Eight motor leads, 7 mm thick, cross the rear edge of a robot's side plate on their way to their plugs. A tug on a lead must not reach its plug. Design what grips them, as two equal pieces on each of two plates: four pieces a year.

Heights are in mm from the floor. The plate's edge is upright, 12 mm wide, with M4 threads at 686, 734, 861 and 909. The leads cross it at right angles, their centres 16 mm behind the edge, at 674, 698, 722, 746, 849, 873, 897 and 921. A flat cover must be carried 32 mm behind the edge, on M4 screws at 650, 797 and 945. There is room from 630 to 965, and no more width than the edge has.

Leads are changed singly during service, in a dry room.

Two equal bars, face to face, put the parting line through the leads' centres. With the leads 16 mm and the cover 32 mm behind the edge, each bar is 16 mm deep. It is 12 mm wide, like the edge, and 315 mm long, so it takes in the outermost cover screws.

It is milled from 6061 plate. The grooves are drilled as whole 6.5 mm holes on the parting line, and the outline then halves them. That squeezes a 7 mm jacket by 0.5 mm. Their mouths are chamfered 0.5 mm so as not to cut it.

Jackets of this size commonly vary by 0.3 mm either way, and the bars close on each other. In 6.8 mm grooves a 6.7 mm lead would lie loose by 0.1 mm and pass a tug on to its plug. Grooves of 6.5 mm still squeeze a 6.7 mm lead by 0.2 mm, and a 7.3 mm one by 0.8 mm.

Four M4 screws pass through both bars into the plate, each midway between two leads, so both are gripped alike. Their heads sit in counterbores 8 mm deep and leave the back face flat for the cover. Three M4 threads, 8 mm deep, in that face hold the cover. The bar on the plate has the same counterbores and cover threads, unused, so there is only one piece to make.

The part in CadQuery (millimetres):

```python
"""Lead clamp. Two of them, face to face, squeeze the jackets of eight leads before these reach their plugs. Its x is the height from the floor; y = 0 is the parting line, and y = 16 the face with the counterbores"""

import cadquery as cq

CLEAR = {3: 3.4, 4: 4.5, 5: 5.5, 6: 6.6, 8: 9, 16: 17.5}
THREAD_PITCH = {3: 0.5, 4: 0.7, 5: 0.8, 6: 1, 8: 1.25}
LEAD = 0.5  # lead-in chamfer
MOTOR_PLATE_T = 12
DRIVE_LEAD = 7  # motor 2 x 0.5 mm2 in a screen, brake 2 x 0.25, and the encoder's three twisted pairs in a screen of their own
SQUEEZE = 0.5  # comes off the jacket's diameter, which varies by 0.3 either way
BOARD_W = 56
BOARDS_Z = (885, 710)
DRIVE_PLUG_PITCH = 24
DRIVE_PLUGS = [(BOARD_W / 2, n * DRIVE_PLUG_PITCH) for n in (1.5, 0.5, -0.5, -1.5)]  # on the board
LEAD_CLAMP_T, LEAD_CLAMP_Z, LEAD_CLAMP_SINK, LEAD_CLAMP_SINK_D = 16, (640, 955), 8, 8  # two bars on each motor plate's rear edge grip its eight leads, and carry the cover
LEAD_CLAMP_SCREWS_Z = [z + s * DRIVE_PLUG_PITCH for z in BOARDS_Z for s in (-1, 1)]
COVER_SCREWS_Z = (650, 797, 945)
COVER_THREAD_L = 8


def tapped(body, points, d, thread):
    """Blind tapped holes from the workplane: the thread, and the tap drill beyond it."""
    pitch = THREAD_PITCH[d]
    return body.pushPoints(points).cboreHole(d - pitch, d, thread, thread + 3 * pitch)


LEAD_GROOVES = [(z + y, 0) for z in BOARDS_Z for _, y in DRIVE_PLUGS]
LEAD_CLAMP_HOLES, LEAD_CLAMP_TAPS = [[(MOTOR_PLATE_T / 2, z) for z in heights] for heights in (LEAD_CLAMP_SCREWS_Z, COVER_SCREWS_Z)]
LEAD_GROOVE_D = DRIVE_LEAD - SQUEEZE

part = cq.Workplane("XY", origin=(LEAD_CLAMP_Z[0], 0, 0)).box(
    LEAD_CLAMP_Z[1] - LEAD_CLAMP_Z[0], LEAD_CLAMP_T, MOTOR_PLATE_T, centered=False
)
for face in (">Z", "<Z"):
    part = (
        part.faces(face)
        .workplane(origin=(0, 0, 0))
        .pushPoints(LEAD_GROOVES)
        .cskHole(LEAD_GROOVE_D, LEAD_GROOVE_D + 2 * LEAD, 90, MOTOR_PLATE_T / 2)
    )
part = (
    part.copyWorkplane(cq.Workplane("ZX", origin=(0, LEAD_CLAMP_T, 0)))
    .pushPoints(LEAD_CLAMP_HOLES)
    .cboreHole(CLEAR[4], LEAD_CLAMP_SINK_D, LEAD_CLAMP_SINK)
)
part = tapped(part, LEAD_CLAMP_TAPS, 4, COVER_THREAD_L)

result = part
```
